Two nitrogen lines cross the base of our probe station right beside the electronics, and frost must not drip there. Each line therefore gets an outer tube with vacuum inside. This is that tube; we need 120 a year.

Measure along the line's axis from the floor of the inner seat. That seat is in the transfer box: 24.5 mm bore, 9 mm deep, with a 22 mm passage behind it. The outer seat is in the coupling's head: 24.5 mm bore, 5 mm deep, its floor at 147.7 mm. Both parts are 304.

Inside runs a cold tube of 14 mm, with a 16 mm cap at the inner end. Neither may touch the jacket.

There is 1e-4 mbar inside and room air outside. Both joints are permanent and must not leak.

Frost stays away as long as the outer wall stays warm, so the tube must keep vacuum all round the cold line. A bore of 22 mm leaves 4 mm round the 14 mm tube and 3 mm round its cap, and it continues the box's passage without a step.

I use seamless 304 tube, 25 mm outside, cut to 147.7 mm. It has no long weld that could leak, and it expands like its two neighbours when all are vacuum brazed.

Filler needs a small, even gap, which a drawn surface does not promise. Both ends are therefore turned to 24.44 mm, 0.06 mm under the seats. The turned length is 10 mm, 1 mm more than the deeper seat, so the end reaches the floor before the shoulder meets the box. As both ends are alike, the tube fits either way round.

The wall is thinnest there, at 1.22 mm. Air pressure gives 0.101 × 12.2 / 1.22 = 1 MPa.

The part in OpenSCAD (millimetres):

```openscad
// Jacket.

$fn = 96;
eps = 0.01;

BRAZE_GAP = 0.06;  // on diameter, between a turned end and its bored seat
LOBE_ROOT = 216.5;
LOBE_W = 95;
SIDE = (LOBE_ROOT + LOBE_W / 2) / sqrt(2);  // centre to a recessed side
BOX_W = 56;
JACKET_D = 25;
JACKET_BORE = 22;
JACKET_SEAT = 24.5;
JACKET_LAP = 9;
JACKET_START = BOX_W / 2 - JACKET_LAP;
JACKET_HEAD_L = 20;

module boss(d, start, end) {
    translate([0, 0, start])
        cylinder(d = d, h = end - start);
}

module bore(d, start, end) {
    translate([0, 0, start - eps])
        cylinder(d = d, h = end - start + 2 * eps);
}

outside = JACKET_D;
inside = JACKET_BORE;
length = SIDE - JACKET_HEAD_L - JACKET_START;
seat = JACKET_SEAT;
lap = JACKET_LAP;

module tube() {
    difference() {
        union() {
            boss(seat - BRAZE_GAP, 0, length);
            boss(outside, lap + 1, length - lap - 1);
        }
        bore(inside, 0, length);
    }
}

tube();
```
